Two of these conductors share one phase of a 2,000 A trunking length, so each carries 1,000 A, in a 35 °C room. Origin at the middle of the conductor. Inside the housing it lies flat in a stack, its neighbour's centre 5 mm to one side, and must run straight to at least 418 mm from the origin, where the housing's end plate stops.

At both ends it plugs into a joint pack, which wants a contact 110 mm high and 4 mm thick, 22.75 mm to the side away from that neighbour, ending 522 mm from the origin. The last 45 mm are bare and clamped on both faces; the rest gets wrapped in thin film, which mustn't be cut. Loss may be 65 W a conductor. A short circuit pushes it sideways with 26 N/mm, but the housing backs it. 2,000 a year.

At 110 x 4 with full-round edges the section is 437 mm², or 2.3 A/mm². In ETP copper at 80 °C that loses about 55 W with skin effect; aluminium would lose about 90, over the limit. So it is drawn flat copper, kept at the contact's section all the way, sawn and offset in a press. The round edges spare the film.

Each end makes two opposite bends. The first is centred 424 mm out, and the offset takes 32 mm of length, which gives about 35°. The bar is therefore straight past the end plate and straight again before the bare contact begins at 477 mm. A centreline radius of 8 mm leaves 6 mm inside, one and a half thicknesses.

There are no holes: the housing holds the bar, and a hole would need insulating. It is tinned all over, sawn tips included, to keep the contact faces from oxidising.

The model, in build123d:

```python
"""L1 bar."""

from build123d import *

LENGTH = 830
BAR_W, BAR_T = 110, 4
EARTH_T, EARTH_EDGE_R = 2, 0.5
BAR_END = LENGTH / 2 + 107
FAN_START, FAN_RUN, FAN_R = LENGTH / 2 + 9, 32, 8
TONGUE_PITCH, FIRST_TONGUE_X, EARTH_TONGUE_X = 17.5, -31, 36
FILM = 0.5  # two layers of 0.25
LINER_T = 0.5
SCREW_D = 6
RIVET_PITCH = 240
RIVET_COUNT = 4
POLES = ["L1", "L2", "L3", "N"]
WRAPPED_T = BAR_T + 2 * FILM
STACK = LINER_T + len(POLES) * WRAPPED_T + EARTH_T
BODY_X = {pole: -STACK / 2 + LINER_T + (i + 0.5) * WRAPPED_T for i, pole in enumerate(POLES)}
BODY_X["Earth"] = (STACK - EARTH_T) / 2
TONGUE_X = {pole: FIRST_TONGUE_X + i * TONGUE_PITCH for i, pole in enumerate(POLES)}
TONGUE_X["Earth"] = EARTH_TONGUE_X
OFFSET = {pole: TONGUE_X[pole] - BODY_X[pole] for pole in BODY_X}
RIVET_Y = [(i - (RIVET_COUNT - 1) / 2) * RIVET_PITCH for i in range(RIVET_COUNT)]
STUD_Y = RIVET_Y  # the earth studs stand level with the rivets


def bar_path(pole, end):
    """A bar's centre line: straight through the housing, then two opposite bends out to each tongue."""
    half = [(0, FAN_START), (OFFSET[pole], FAN_START + FAN_RUN), (OFFSET[pole], end)]
    with BuildLine() as path:
        FilletPolyline(*[(x, -y) for x, y in reversed(half)], *half, radius=FAN_R)
    return path.line


def make_bar(pole):
    """Round-edged flat copper; its tongues fit the maker's own joint pack (IEC 61439-6)."""
    # Tinned all over, the sawn tips too
    with BuildPart() as bar:
        with BuildSketch(Plane.XZ.offset(BAR_END)), Locations((OFFSET[pole], 0)):
            if pole == "Earth":
                RectangleRounded(EARTH_T, BAR_W, EARTH_EDGE_R)
            else:
                SlotOverall(BAR_W, BAR_T, rotation=90)
        sweep(path=bar_path(pole, BAR_END))
        if pole == "Earth":  # holes for its clinch studs
            with Locations(Plane.YZ), Locations(*[(y, 0) for y in STUD_Y]):
                Hole(SCREW_D / 2)
    return bar.part


result = [make_bar(pole) for pole in BODY_X if pole == 'L1'][0]
```
